A field rover's rear wheels steer about upright kingpins at the ends of a cross beam. This part lies between the beam and the two lugs that hold a kingpin.

Heights are from the beam's middle:
- Beam: 60 × 60 × 3 mm steel tube, ending square on this part.
- Lugs: 12 mm thick and 60 mm wide at the root, with outer faces at +59.3 and −41.3 mm.
- Two gussets stand on the beam's top and brace the upper overhang; do not count on them for strength.
- Worst load on the upper lug: 2.1 kN inward at +53.3 mm, and 1.57 kN upward, 47 mm outboard of this part.
- Water must not enter the beam.

20 are built each year.

The lugs reach further up than the tube, so this plate has to bend above the tube's top edge. There the inward force gives 2.1 kN × 23.3 mm = 49 N m and the upward force 1.57 kN × 47 mm = 74 N m, and both bend it the same way. A section of 60 × 10 mm has 1,000 mm³, so the stress is 123 MPa without help from the gussets. At 6 mm it would be about 340 MPa, close to the yield of S355.

The outline is a plain rectangle of 100.6 × 60 mm. It ends flush with the outer faces of both lugs and with the sides of the tube, and it closes the tube's end completely.

It is laser-cut from 10 mm S355, tumbled, welded in and powder-coated with the beam.

CAD program (CadQuery, mm):

```python
"""Beam end. x is up, and x = 0 lies 9 above the beam's middle; z = 0 is the face on the tube's end."""

import cadquery as cq

CARRIER_PLATE = 10
BEAM = 60
EAR_OUT = 36
LUG_T = 12
BUSH_FLANGE, KINGPIN_FLOAT = 2, 0.3
THRUST = BUSH_FLANGE + KINGPIN_FLOAT

LUG_OUT = EAR_OUT + THRUST + LUG_T

result = cq.Workplane("XY").rect(2 * LUG_OUT, BEAM).extrude(CARRIER_PLATE)
```
